The impeller of a robot's suction fan is moulded with open blades. This ring closes them on the inlet side and turns with them. Distances are from the back disc's blade-side face, toward the inlet.

- Nine blades of glass-filled nylon run from radius 19.75 to 37.8 mm. Each edge carries a rib, 0.5 mm wide at the inner end, 0.6 mm at the outer, and 0.3 mm high, made to melt. The ribs' tips lie on a cone, 9.2 mm out at radius 18.5 and 5.8 mm at radius 38.
- The fixed inlet ring is 35.2 mm across outside and ends 9.0 mm out. Little air may leak past it.
- The fixed housing floor lies 11.4 mm out.
- 17,000 rpm, damp air, up to 40 °C.
- Yearly need: 20,000.

Because the blades' ribs are made to melt, the ring has to be of the same plastic: PA6-GF30, injection-moulded and welded on ultrasonically. At 17,000 rpm its rim moves at 68 m/s. The hoop stress is about ρu² = 1,360 × 68² = 6 MPa, which is low for this material.

One face follows the cone of the ribs' tips. The wall is an even 1.2 mm, to keep the spinning mass small and the cooling uniform.

At the eye, radius 18.5 mm, a short neck rises 0.8 mm between the blades. Its outside, at 19.7 mm, fits just within their inner ends and centres the ring for welding. The eye overlaps the fixed inlet ring by 1.4 mm, or 1.1 mm once the ribs have melted, at a gap of 0.9 mm, so less air slips back. Its edge clears the housing floor by at least 1 mm.

The model, in OpenSCAD:

```openscad
// Shroud. The back disc's blade-side face is at z = 34, and z falls toward the inlet.

$fn = 192;

rib = 1.2;
impeller_r = 38;
eye_r = 18.5;
eye_z = 23.6;
tip_z = 27;

// The height of the shroud's upper face at this radius.
function shroud_line(r) =
    eye_z + rib + (tip_z - eye_z) * (r - eye_r) / (impeller_r - eye_r);

neck = eye_r + rib;

module shroud() {
    rotate_extrude()
        polygon([
            [eye_r, eye_z],
            [impeller_r, tip_z],
            [impeller_r, shroud_line(impeller_r)],
            [neck, shroud_line(neck)],
            [neck, shroud_line(neck) + 0.8],
            [eye_r, shroud_line(neck) + 0.8]
        ]);
}

shroud();
```
